An access window, 24 mm wide and 36 mm long, in the top of an electric cylinder's coupling housing must be shut against paper dust and opened only when the coupling is serviced. Around the window, and centred on it, the housing has a recess of 40.6 by 43.6 mm, 2.5 mm deep with 3.3 mm corner radii, and four M2.5 threads on a 32 mm square; nothing may stand above the housing's face. It carries no load beyond handling, and 800 are needed each year.

A flat plate is enough, so I laser-cut it from 2 mm 5052-H32 sheet. It is painted afterwards, and about 0.06 mm of paint on each side makes it 2.12 mm thick, so it lies nearly 0.4 mm below the housing's face. A 2.5 mm sheet fills the recess while it is bare, but with its paint it is 2.62 mm thick and stands about 0.1 mm above the face.

The outline is 40 by 43 mm with 3 mm corners. That leaves 0.3 mm all round for the paint and for lifting it out. It overlaps the window by 8 mm at the sides and 3.5 mm at the ends, which gives the dust a long flat joint to cross.

The four 2.9 mm holes are countersunk at 90 degrees to 5.6 mm, so the M2.5 heads end flush. Each countersink goes 1.35 mm deep and leaves 0.65 mm of straight hole below it. Holes and countersinks are drilled in a jig after cutting.

CAD program (CadQuery, mm):

```python
"""Lid."""

import cadquery as cq

CLEARANCE = {2.5: 2.9, 3: 3.4, 4: 4.5, 5: 5.5}
LID_W, LID_L, LID_R, LID_PITCH = 40, 43, 3, 32
LID_T = 2  # stays below the housing's face once it is painted
LID_THREAD = 2.5
LID_SINK_D = 5.6


def grid(width, height):
    """The four corners of a centred rectangle."""
    return [(sx * width / 2, sy * height / 2) for sx, sy in ((1, 1), (-1, 1), (-1, -1), (1, -1))]


LID_HOLES = grid(LID_PITCH, LID_PITCH)


result = (
    cq.Workplane("XY")
    .rect(LID_W, LID_L)
    .extrude(LID_T)
    .edges("|Z")
    .fillet(LID_R)
    .faces(">Z")
    .workplane(origin=(0, 0, LID_T))
    .pushPoints(LID_HOLES)
    .cskHole(CLEARANCE[LID_THREAD], LID_SINK_D, 90)
)
```
